Four jaws spread inside a cardboard core of 76 mm bore to hold a reel of up to 110 kg. Each slides radially in a slot 10.2 mm wide and 60.2 mm long in a 70 mm mandrel; take the slot's middle and the mandrel's axis as datum. A hardened cone inside, 10° a side, has a radius of 12.7 mm at the middle when the core is gripped, shrinking toward the nose. It lies under the middle 36 mm throughout its stroke, and presses each jaw with up to 6.7 kN. Drawn back, the jaw must lie flush with the mandrel within 0.1 mm at its edges; the cone lets it in by 3 mm. Two rubber rings of 3 mm cord, 22 mm either side of the middle, pull it in. The yearly number is 600.

The jaw is a flat piece, 10 mm thick and 60 mm long, so its whole outline can be milled from one side. Its face stands 37.7 mm from the axis when gripping, which puts both long edges on the core's 38 mm radius. Drawn back 3 mm, its edges lie flush with the mandrel's surface to within 0.05 mm.

A foot 36 mm long, cut at 10°, meets the cone. Toward the ends the back slopes away to a radius of 22 mm, so only the foot bears.

Five round gullets, 1.5 mm deep and 6.5 mm apart, leave teeth that bite the cardboard. Two grooves, 5 mm wide and 5 mm deep, keep the rings 2 mm below the teeth. The gullets are drilled in the solid before the outline is milled. 42CrMo4 is hardened to 45 HRC for the sliding foot and the tooth edges, then blackened.

CAD program (FreeCAD, mm):

```python
"""Jaw. x runs out from the mandrel's axis, y from the slot's middle toward the nose; z = 0 on one flank, 5 mm from the slot's middle."""

import FreeCAD as App
import Part
from FreeCAD import Vector
from math import radians, tan

FRAME_W = 60
DECK_T = 10
SOCKET_H = 50
SOCKET_Z = -FRAME_W / 2 - DECK_T
MANDREL_Z = SOCKET_Z - SOCKET_H
JAW_Z = 135
JAW_L = 60
JAW_T = 10
JAW_FOOT = 36
JAW_BACK = 22
JAW_TEETH = (-13, -6.5, 0, 6.5, 13)
TOOTH_R = 2.5
RING_PITCH = 44
RING_BORE = 66
WEDGE_D = 35
WEDGE_ANGLE = 10
WEDGE_TOP = -10
WEDGE_L = 250
WEDGE_CONE = 62
CORE_D = 76
JAW_R = ((CORE_D / 2) ** 2 - (JAW_T / 2) ** 2) ** 0.5
SIDES = (1, -1)


def outline(*points):
    """A closed polygon, extruded to the jaw's thickness."""
    corners = [Vector(x, y, 0) for x, y in points]
    wire = Part.makePolygon(corners + corners[:1])
    return Part.Face(wire).extrude(Vector(0, 0, JAW_T))


def cone_r(z):
    """Radius of the wedge at a distance from the mandrel's shoulder, with the core gripped."""
    return WEDGE_D / 2 - (z - MANDREL_Z + WEDGE_TOP - WEDGE_L + WEDGE_CONE) * tan(radians(WEDGE_ANGLE))


def groove(face, y):
    """A round-bottomed groove for a return ring, open at the jaw's face."""
    depth = JAW_R - ((RING_BORE / 2) ** 2 - (JAW_T / 2) ** 2) ** 0.5
    x = face - depth + TOOTH_R
    low, high = Vector(x, y - TOOTH_R, 0), Vector(x, y + TOOTH_R, 0)
    sides = Part.makePolygon([low, Vector(face + depth, y - TOOTH_R, 0), Vector(face + depth, y + TOOTH_R, 0), high])
    bottom = Part.Arc(high, Vector(x - TOOTH_R, y, 0), low).toShape()
    return Part.Face(Part.Wire(sides.Edges + [bottom])).extrude(Vector(0, 0, JAW_T))


def serrate(body, face):
    """Teeth, and two grooves for the return rings, in a jaw."""
    cuts = [Part.makeCylinder(TOOTH_R, JAW_T, Vector(face + 1, y, 0)) for y in JAW_TEETH]
    cuts += [groove(face, s * RING_PITCH / 2) for s in SIDES]
    for tool in cuts:
        body = body.cut(tool)
    return body


end, foot = JAW_L / 2, JAW_FOOT / 2
jaw = outline((JAW_R, -end), (JAW_R, end), (JAW_BACK, end), (cone_r(JAW_Z + foot), foot), (cone_r(JAW_Z - foot), -foot), (JAW_BACK, -end))
jaw = serrate(jaw, JAW_R)

result = jaw
Part.show(result)
```
